In a robot's wrist, a flanged ball bearing locates a fast input shaft, and this part keeps the bearing from leaving its seat. The bearing's 18 mm flange lies flush in an 18.5 mm recess in a face 50 mm in diameter; about the same axis, six M3 screws stand on a 44 mm circle, a 10 mm shaft passes through at up to 5500 rpm, and a belt pulley 24 mm in diameter starts 2.4 mm above the face. The thrust is at most 50 N, and the yearly need is 400.

With only 2.4 mm below a turning pulley, the part has to be a thin flat washer. At 1 mm it leaves 1.4 mm of air.

Its bore is 15 mm. That overlaps the bearing's flange by 1.5 mm all round, yet leaves 2.5 mm round the shaft and stays off the turning inner ring. Thrust out of the seat pushes the washer off the face, so only the screws hold it, and it bends all the way from their 44 mm circle to its bore. For a flat ring simply supported on that circle, with the whole 50 N on the edge of its bore, the handbook factor is 1.85 and the stress 1.85 × 50 / 1² = 93 MPa. DC01 yields at 140 MPa at the least, so 1 mm is enough.

The outside matches the 50 mm face, and six 3.4 mm holes let the existing screws clamp it. The blank is laser-cut from DC01 sheet and zinc plated; a turned ring would cost more and do nothing better.

The part in FreeCAD (millimetres):

```python
"""J5 bearing retainer."""

import math
import FreeCAD as App
import Part
from FreeCAD import Vector

CLEAR = {3: 3.4}

J5_CUP_OD = 50
J5_CUP_PCD = 44
B688 = (8, 16, 5)

O = (0, 0)


def polar(radius, angle):
    return radius * math.cos(math.radians(angle)), radius * math.sin(math.radians(angle))


def ring(pcd, count):
    return [polar(pcd / 2, 360 * k / count) for k in range(count)]


J5_RETAINER_T = 1

t = J5_RETAINER_T
holes = [([O], B688[1] - 1), (ring(J5_CUP_PCD, 6), CLEAR[3])]

plate = Part.makeCylinder(J5_CUP_OD / 2, t)
for spots, d in holes:
    for x, y in spots:
        plate = plate.cut(Part.makeCylinder(d / 2, t + 2, Vector(x, y, -1)))

result = plate
Part.show(result)
```
